Three motor wires, each 1.8 mm thick and laid side by side at 1.9 mm spacing, run along the top of every arm of a racing quadcopter and need protection from grass, gates and propeller fragments. Measured along the arm from the craft's centre, the clamping plates end at 45 mm and the spinning motor bell begins at 111.8 mm. Between them the arm's flat top is never less than 10 mm wide. The cover must stay on its wires even if it comes loose from the arm. It lives in sun and rain, in air up to 85 °C. Each craft has four arms, which makes 8,000 covers a year.

A constant section over a straight run suits an extruded profile, sawn to length. ASA withstands sunlight and needs no paint.

The profile is closed. An open channel would drop off its wires when it came loose, while a tube threaded over them before soldering cannot. Its floor, 0.8 mm thick, also gives adhesive tape a flat 8.4 mm wide between the rounded lower edges, and the 9 mm cover fits on the 10 mm arm.

The three wires take up 2 × 1.9 + 1.8 = 5.6 mm. The way inside is 7 mm wide and 2.4 mm high, so they slide through without being squeezed. Side walls and top are 1 mm thick, for a total height of 4.2 mm, with rounded upper corners. Four shallow flutes run along the top and leave 0.8 mm beneath them.

At 59 mm long, set from 49 to 108 mm, it leaves about 4 mm at each end for the wires to bend.

CAD program (build123d, mm):

```python
"""Wire cover. x runs outward along the arm from the cover's inner end, which lies 49 mm from the craft's centre; z = 0 is its underside."""

from build123d import *

COVER_FROM, COVER_TO, COVER_W, COVER_H, COVER_WALL, COVER_R = 49, 108, 9, 4.2, 1, 2.2
COVER_FLOOR = 0.8  # closes the cover round its wires, and takes tape on the flat between its rounded lower edges
COVER_FLUTES, FLUTE_PITCH, FLUTE = 4, 1.1, (0.6, 0.2)  # along its top; width and depth


def symmetric(half):
    return half + [(-x, y, r) for x, y, r in reversed(half)]


def outline(corners):
    """A face through corners (x, y, radius)."""
    with BuildSketch() as sketch:
        with BuildLine():
            FilletPolyline(*[c[:2] for c in corners], radius=[c[2] for c in corners], close=True)
        make_face()
    face = sketch.sketch.face()
    return face if face.normal_at().Z > 0 else -face


def cover_corners():
    """The profile's outside, and the way of the three wires in it."""
    half, (wide, deep) = COVER_W / 2, FLUTE
    flutes = [((COVER_FLUTES - 1) / 2 - k) * FLUTE_PITCH for k in range(COVER_FLUTES)]
    top = [corner for y in flutes for corner in ((y + wide / 2, COVER_H, 0), (y, COVER_H - deep, 0), (y - wide / 2, COVER_H, 0))]
    return ([(half, 0, 0.3), (half, COVER_H, COVER_R), *top, (-half, COVER_H, COVER_R), (-half, 0, 0.3)],
            symmetric([(half - COVER_WALL, COVER_FLOOR, 0.5), (half - COVER_WALL, COVER_H - COVER_WALL, COVER_R - COVER_WALL)]))


outside, inside = cover_corners()
with BuildPart() as cover:
    with BuildSketch(Plane.YZ):
        add(outline(outside))
        add(outline(inside), mode=Mode.SUBTRACT)
    extrude(amount=COVER_TO - COVER_FROM)

result = cover.part
```
